It holds the video gear of a small quadcopter above four rubber mounts. From the aircraft's centre at ground level, y rearward, the mounts are at (±13.4, -13.4) and (±13.4, 20), with 4.6 mm tops at height 34.3, where M1.6 shoulder screws from below also seat. A hot transmitter, 30.5 wide, 32.5 long and 14.5 tall, is centred at y = 3.3 with its top at 47.7 and M1.6 holes there on a 25.5 mm square; its lowest 5.5 mm is a belly only 21 wide and 24 long. A soft camera holder, 20.2 mm wide, tilts 0 to 40 degrees about y = -30.2, height 39.3, clamped by an M2 screw each side; 1.5 mm pins, 6.2 below and 1.3 ahead of that axis when level, must end the travel. Two antennas with 2.65 mm shanks, 6.1 mm long, go at the back; their 0.8 mm leads end in plugs of 2.3 x 2 mm. Knocks: about 4 N. 20,000 a year.

An open frame cools the transmitter and weighs little, and at this volume one PA6 injection moulding with side slides can carry every mount. The roof has three windows over the transmitter's lid and small ears for its screws. The legs stand 33.2 mm apart and the feet about 25, so the unit slides in from the side, its belly between the feet.

In front, two cheeks stand about 20 mm apart at the pivot and squeeze the holder by 0.1 mm a side. A curved slot under each pivot hole, 1.7 mm wide, stops the pins at 0 and 40 degrees. Each foot has a 5.0 mm recess that centres it on its mount, and a hole for a heat-set M1.6 insert on which the screw's shoulder seats.

The tail's two sleeves slant up 30 degrees and are drilled 2.5 mm after moulding, to grip the shanks. The plugs can't pass that bore, so a 1 mm slit under each sleeve lets the lead in sideways.

The model, in FreeCAD:

```python
"""Cage. The moulding, with its sleeves drilled to grip the antennas."""

import math
import FreeCAD as App
import Part
from FreeCAD import Vector

DRAFT = 1.0
PLATE_Z = 30.0
DAMPER_X = 13.4
DAMPER_YS = (-13.4, 20.0)
FOOT_Z, FOOT_R, FOOT_H, FOOT_ROUND = 34.0, 3.8, 4.4, 1.2
FOOT_SEAT, FOOT_RECESS_D, FOOT_RELIEF = FOOT_Z + 0.3, 5.0, 0.6
CAGE_INSERT = (2.6, 2.5, 1.6)  # heat-set M1.6: hole, length, thread; its 3.0 knurl melts into the hole and isn't drawn
ROOF_Z, ROOF_TOP, BROW_TOP, HOOP_TOP, ROOF_BEVEL = 47.7, 49.9, 50.2, 50.8, 6
CHEEK_IN, CHEEK_WEB, CHEEK_OUT, CHEEK_DRAFT = 9.9, 11.5, 12.5, 0.6  # 20 mm camera bay
BROW_Y, LEG_FRONT_Y, LEG_REAR_Y, HOOP_Y = -20.4, -13.3, 19.9, 24.2
ROOF_EDGE = [(CHEEK_WEB, BROW_Y), (CHEEK_WEB, LEG_FRONT_Y), (11.1, -7), (8.5, -3.2), (8.5, 8.5), (11.1, 13), (CHEEK_WEB, LEG_REAR_Y), (CHEEK_WEB, 27)]
ROOF_WINDOWS = [[(8.5, -16), (8.5, -7.5), (5.6, -4)], [(6, -1.6), (6, 7.2)], [(5.8, 9.5), (8.7, 14), (8.7, 21.8)]]
CHEEK = [(BROW_Y, BROW_TOP), (-38.5, 46.3), (-44.4, 37.8), (-43.8, 35.3), (-35.7, 31.2), (-27, 30), (BROW_Y, 35.5)]
CHEEK_RIM = 2.0
CHEEK_WINDOW, CHEEK_SLOT = [(-23.5, 46.3), (-30, 44.9), (-23.5, 39)], ((-36.6, 43.2), (-39.8, 38.4), 1.6)
EAR_R, EAR_T, EAR_HOLE = 1.9, 1.0, 1.8
SLEEVE_X, SLEEVE_RISE, SLEEVE_DOWN, SLEEVE_D, SLEEVE_L, TAIL_L, TAIL_T = 6.0, 30, 3.4, 4.5, 4.5, 7.3, 1.6
SLEEVE_BORE, SLEEVE_DEPTH = 2.5, 8.0
SLIT_W, SLIT_DOWN = 1.0, 1.0  # under each sleeve: takes the antenna's lead, whose plug is wider than the bore
WING_Y, WING_X, WING_Z = 27.4, 15.7, 39.5
UNIT_Y = 3.3
UNIT_SQUARE = 25.5
PIVOT_Y = -30.2
PIVOT_Z = 39.3
TILT_MAX = 40
PIVOT_HOLE, PIVOT_BOSS_D, PIVOT_BOSS_X = 2.2, 4.4, 11.9
STOP_R = 6.3
STOP_ANGLE = 78
STOP_D = 1.5
DAMPER_SPOTS = [(sx * DAMPER_X, y) for y in DAMPER_YS for sx in (-1, 1)]
UNIT_SPOTS = [(sx * UNIT_SQUARE / 2, UNIT_Y + sy * UNIT_SQUARE / 2) for sy in (-1, 1) for sx in (-1, 1)]
TAIL_WAY = Vector(0, math.cos(math.radians(SLEEVE_RISE)), math.sin(math.radians(SLEEVE_RISE)))
TAIL_DOWN = Vector(0, TAIL_WAY.z, -TAIL_WAY.y)
TAIL = App.Placement(Vector(0, HOOP_Y, HOOP_TOP) + TAIL_DOWN * SLEEVE_DOWN, App.Rotation(Vector(1, 0, 0), SLEEVE_RISE - 90))


def plane_xy(z):
    return App.Placement(Vector(0, 0, z), App.Rotation())


def plane_yz(x):
    """A plane whose own x and y run along the part's y and z."""
    return App.Placement(Vector(x, 0, 0), App.Rotation(Vector(1, 1, 1), 120))


def plane_xz(y):
    """A plane whose own x and y run along the part's x and z."""
    return App.Placement(Vector(0, y, 0), App.Rotation(Vector(1, 0, 0), 90))


def polar(radius, angle):
    return radius * math.cos(math.radians(angle)), radius * math.sin(math.radians(angle))


def both_sides(half):
    """A symmetric outline from its +x half."""
    return [*half, *[(-x, y) for x, y in reversed(half)]]


def left_normal(a, b):
    return Vector(a[1] - b[1], b[0] - a[0], 0).normalize()


def inset(points, distance):
    """A counterclockwise polygon's points, with its sides moved inward."""
    moved = []
    for a, b, c in zip([points[-1], *points[:-1]], points, [*points[1:], points[0]]):
        m, n = left_normal(a, b), left_normal(b, c)
        shift = (m + n) * (distance / (1 + m.dot(n)))
        moved.append((b[0] + shift.x, b[1] + shift.y))
    return moved


def outline(plane, points, radius=0.0):
    """A polygon on a plane, with its corners rounded."""
    if not radius:
        return Part.Face(Part.makePolygon([plane.multVec(Vector(x, y, 0)) for x, y in [*points, points[0]]]))
    arcs = []
    for i, (x, y) in enumerate(inset(points, radius)):
        corner, centre = Vector(points[i][0], points[i][1], 0), Vector(x, y, 0)
        start = centre - left_normal(points[i - 1], points[i]) * radius
        middle = centre + (corner - centre).normalize() * radius
        end = centre - left_normal(points[i], points[(i + 1) % len(points)]) * radius
        arcs.append([plane.multVec(p) for p in (start, middle, end)])
    edges = []
    for arc, following in zip(arcs, [*arcs[1:], arcs[0]]):
        edges.append(Part.Arc(*arc).toShape())
        edges.append(Part.LineSegment(arc[2], following[0]).toShape())
    return Part.Face(Part.Wire(edges))


def oblong(plane, width, height, radius=0.0):
    return outline(plane, both_sides([(width / 2, -height / 2), (width / 2, height / 2)]), radius)


def tapered(plane, points, height, taper, radius=0.0):
    """A polygon raised from its plane, narrowing by the taper's angle."""
    step = abs(height) * math.tan(math.radians(taper))
    end = plane.multiply(plane_xy(height))
    far = outline(end, inset(points, step), radius - step if radius else 0.0)
    return Part.makeLoft([outline(plane, points, radius).OuterWire, far.OuterWire], True, True)


def slot(plane, start, end, width):
    """A straight slot between the centres of its round ends."""
    side = left_normal(start, end) * (width / 2)
    along = Vector(side.y, -side.x, 0)
    a, b = Vector(start[0], start[1], 0), Vector(end[0], end[1], 0)
    p = [plane.multVec(v) for v in (a - side, b - side, b + along, b + side, a + side, a - along)]
    return Part.Face(Part.Wire([
        Part.LineSegment(p[0], p[1]).toShape(),
        Part.Arc(p[1], p[2], p[3]).toShape(),
        Part.LineSegment(p[3], p[4]).toShape(),
        Part.Arc(p[4], p[5], p[0]).toShape(),
    ]))


def stop_slot(plane):
    """The curved slot around the pivot."""
    first, last = 180 + STOP_ANGLE - TILT_MAX + 1, 180 + STOP_ANGLE - 1
    middle, r = (first + last) / 2, (STOP_D + 0.2) / 2

    def at(radius, angle, beyond=0.0):
        x, y = polar(radius, angle)
        dx, dy = polar(beyond, angle + 90)
        return plane.multVec(Vector(PIVOT_Y + x + dx, PIVOT_Z + y + dy, 0))

    return Part.Face(Part.Wire([
        Part.Arc(at(STOP_R + r, first), at(STOP_R + r, middle), at(STOP_R + r, last)).toShape(),
        Part.Arc(at(STOP_R + r, last), at(STOP_R, last, r), at(STOP_R - r, last)).toShape(),
        Part.Arc(at(STOP_R - r, last), at(STOP_R - r, middle), at(STOP_R - r, first)).toShape(),
        Part.Arc(at(STOP_R - r, first), at(STOP_R, first, -r), at(STOP_R + r, first)).toShape(),
    ]))


def cage_bay(bottom):
    """The room between the cage's sides, drafted downward from the roof."""
    low = CHEEK_IN + (ROOF_Z - bottom) * math.tan(math.radians(CHEEK_DRAFT))
    return outline(plane_xz(70), both_sides([(low, bottom), (CHEEK_IN, ROOF_Z)])).extrude(Vector(0, -140, 0))


def foot_plan(y, way):
    """A foot from above: round outside, running into the leg on the side given by way."""
    a, b = polar(FOOT_R, 62), polar(FOOT_R, -86)
    start = Vector(DAMPER_X + a[0], y + way * a[1], FOOT_Z)
    end = Vector(DAMPER_X + b[0], y + way * b[1], FOOT_Z)
    inner = CHEEK_IN - 2
    arc = Part.Arc(start, Vector(DAMPER_X + FOOT_R, y, FOOT_Z), end).toShape()
    corners = [
        end,
        Vector(inner, end.y - way * (end.x - inner) * math.tan(math.radians(4)), FOOT_Z),
        Vector(inner, start.y + way * (start.x - inner) * math.tan(math.radians(28)), FOOT_Z),
        start,
    ]
    lines = [Part.LineSegment(p, q).toShape() for p, q in zip(corners, corners[1:])]
    return Part.Face(Part.Wire([arc, *lines]))


def foot_pocket():
    """A recess that centres the foot on its damper, the insert's seat, and room for the screw's tip."""
    recess, bore, floor, tip = FOOT_RECESS_D / 2, CAGE_INSERT[0] / 2, FOOT_SEAT + CAGE_INSERT[1], CAGE_INSERT[2] / 2 + 0.1
    profile = outline(plane_xz(0), [(0, FOOT_Z), (recess + 0.3, FOOT_Z), (recess, FOOT_SEAT), (bore, FOOT_SEAT), (bore, floor), (tip, floor), (tip, floor + FOOT_RELIEF), (0, floor + FOOT_RELIEF)])
    return profile.revolve(Vector(0, 0, 0), Vector(0, 0, 1), 360)


def cage_moulding():
    """Open roof on two side frames: camera cheeks in front, four feet below, antenna sleeves behind."""
    front_y, rear_y = DAMPER_YS
    side_plane, foot_top = plane_yz(CHEEK_IN), FOOT_Z + FOOT_H
    tail_end = Vector(0, HOOP_Y, HOOP_TOP) + TAIL_DOWN * TAIL_L
    web = Vector(CHEEK_WEB - CHEEK_IN, 0, 0)

    feet = []
    slope = App.Placement(Vector(CHEEK_IN, 0, foot_top - 0.02), App.Rotation(Vector(0, 1, 0), DRAFT))
    above = Part.makeBox(40, 80, 10, Vector(-20, -40, 0)).transformed(slope.toMatrix())
    for y, way in ((front_y, -1), (rear_y, 1)):
        foot = foot_plan(y, way).extrude(Vector(0, 0, FOOT_H))
        rim = [e for e in foot.Edges if e.CenterOfMass.z > foot_top - 0.01 and e.CenterOfMass.x > CHEEK_IN]
        feet.append(foot.makeFillet(FOOT_ROUND, rim).cut(above))

    # Cheek: a web with a bevelled rim, a window, a slot, the pivot's boss and the curved slot that limits the tilt
    side = outline(side_plane, CHEEK).extrude(web)
    side = side.fuse(tapered(plane_yz(CHEEK_WEB), CHEEK, CHEEK_OUT - CHEEK_WEB, 28))
    side = side.cut(tapered(plane_yz(CHEEK_OUT), inset(CHEEK, CHEEK_RIM), CHEEK_WEB - CHEEK_OUT - 0.2, 20))
    pivot = Vector(CHEEK_IN, PIVOT_Y, PIVOT_Z)
    side = side.fuse(Part.makeCylinder(PIVOT_BOSS_D / 2, PIVOT_BOSS_X - CHEEK_IN, pivot, Vector(1, 0, 0))).removeSplitter()
    through = Vector(CHEEK_OUT - CHEEK_IN, 0, 0)
    side = side.cut([
        outline(side_plane, CHEEK_WINDOW, 0.8).extrude(through),
        slot(side_plane, *CHEEK_SLOT).extrude(through),
        stop_slot(side_plane).extrude(through),
        Part.makeCylinder(PIVOT_HOLE / 2, CHEEK_OUT - CHEEK_IN, pivot, Vector(1, 0, 0)),
    ])

    # Legs, which flare out to the feet
    front_leg = outline(side_plane, [(BROW_Y, BROW_TOP), (BROW_Y, FOOT_Z), (LEG_FRONT_Y, FOOT_Z), (LEG_FRONT_Y, BROW_TOP)]).extrude(web)
    rear_leg = outline(side_plane, [(LEG_REAR_Y, FOOT_Z), (WING_Y - 1, FOOT_Z), (tail_end.y, WING_Z), (tail_end.y, tail_end.z), (HOOP_Y, HOOP_TOP), (LEG_REAR_Y, HOOP_TOP)]).extrude(web)
    root = CHEEK_WEB - 0.5
    flare = Part.makeLoft([
        outline(plane_xy(foot_top - FOOT_ROUND), [(root, LEG_FRONT_Y - 0.1), (root, LEG_FRONT_Y - 5.4), (DAMPER_X + 1.6, LEG_FRONT_Y - 3), (DAMPER_X + 3, LEG_FRONT_Y - 0.3)]).OuterWire,
        outline(plane_xy(ROOF_Z - 1), [(root, LEG_FRONT_Y - 0.1), (root, LEG_FRONT_Y - 5.4), (CHEEK_WEB + 0.2, LEG_FRONT_Y - 3), (CHEEK_WEB + 0.4, LEG_FRONT_Y - 0.13)]).OuterWire,
    ], True, True)
    wing = Part.makeLoft([
        outline(plane_yz(root), [(WING_Y - 3.2, WING_Z - 2.2), (WING_Y, WING_Z - 2.2), (WING_Y - 1.2, ROOF_Z - 0.1), (WING_Y - 4.4, ROOF_Z - 0.1)]).OuterWire,
        outline(plane_yz(WING_X), [(WING_Y - 3, WING_Z - 1), (WING_Y - 0.2, WING_Z - 1), (WING_Y - 0.35, WING_Z), (WING_Y - 3.15, WING_Z)]).OuterWire,
    ], True, True)
    for piece in (front_leg, rear_leg, *feet, flare, wing):
        side = side.fuse(piece)
    side = side.removeSplitter()

    # Roof, with three windows and the rounded corners of the camera's opening
    roof_h = HOOP_TOP - ROOF_Z
    cage = tapered(plane_xy(ROOF_Z), both_sides([(CHEEK_IN + 0.5, BROW_Y - 1.5), *ROOF_EDGE]), roof_h, ROOF_BEVEL)
    for half in ROOF_WINDOWS:
        cage = cage.cut(tapered(plane_xy(ROOF_Z), both_sides(half), roof_h, -ROOF_BEVEL, 0.8))
    opening = App.Placement(Vector(0, BROW_Y - 5, ROOF_Z), App.Rotation())
    cage = cage.cut(oblong(opening, 2 * CHEEK_IN, 10, 1.4).extrude(Vector(0, 0, roof_h)))
    cage = cage.fuse(side)
    cage = cage.fuse(side.mirror(Vector(0, 0, 0), Vector(1, 0, 0)))
    tail_w = 2 * CHEEK_WEB - 1
    tail = Part.makeBox(tail_w, TAIL_L, TAIL_T, Vector(-tail_w / 2, SLEEVE_DOWN - TAIL_L, -TAIL_T))
    cage = cage.fuse(tail.transformed(TAIL.toMatrix())).removeSplitter()
    crown = [CHEEK[1], CHEEK[0], (LEG_FRONT_Y, BROW_TOP), (-5, ROOF_TOP), (12, ROOF_TOP), (HOOP_Y - 3, HOOP_TOP), (HOOP_Y, HOOP_TOP), (tail_end.y, tail_end.z), (tail_end.y + 5, tail_end.z), (tail_end.y + 5, HOOP_TOP + 5), (CHEEK[1][0], HOOP_TOP + 5)]
    cage = cage.cut(outline(plane_yz(-CHEEK_OUT - 1), crown).extrude(Vector(2 * (CHEEK_OUT + 1), 0, 0)))
    bay = cage_bay(PLATE_Z - 1)
    cage = cage.cut(bay.common(Part.makeBox(40, 80, 40, Vector(-20, -60, FOOT_Z - 15))))
    cage = cage.cut(bay.common(Part.makeBox(40, 60, 14, Vector(-20, 0, PLATE_Z - 1))))

    # Ears for the video unit's screws
    for x, y in UNIT_SPOTS:
        ear = slot(plane_xy(ROOF_Z), (x, y), (x - math.copysign(1.2, x), y), 2 * EAR_R)
        cage = cage.fuse(ear.extrude(Vector(0, 0, EAR_T)))
    cage = cage.removeSplitter()
    cage = cage.cut([Part.makeCylinder(EAR_HOLE / 2, EAR_T, Vector(x, y, ROOF_Z)) for x, y in UNIT_SPOTS])
    pocket = foot_pocket()
    cage = cage.cut([pocket.translated(Vector(x, y, 0)) for x, y in DAMPER_SPOTS])

    sleeve_end = SLEEVE_D / 2 - SLEEVE_L * math.tan(math.radians(2 * DRAFT))
    for x in (-SLEEVE_X, SLEEVE_X):
        sleeve = Part.makeCone(SLEEVE_D / 2, sleeve_end, SLEEVE_L, Vector(x, 0, 0))
        cage = cage.fuse(sleeve.transformed(TAIL.toMatrix()))
    for x in (-SLEEVE_X, SLEEVE_X):
        slit = Part.makeBox(SLIT_W, TAIL_L, SLEEVE_L + TAIL_T, Vector(x - SLIT_W / 2, SLIT_DOWN, -TAIL_T))
        cage = cage.cut(slit.transformed(TAIL.toMatrix()))
    return cage.removeSplitter()


cage = cage_moulding()
for x in (-SLEEVE_X, SLEEVE_X):
    bore = Part.makeCylinder(SLEEVE_BORE / 2, SLEEVE_DEPTH, Vector(x, 0, SLEEVE_L - SLEEVE_DEPTH))
    cage = cage.cut(bore.transformed(TAIL.toMatrix()))

result = cage.removeSplitter()
Part.show(result)
```
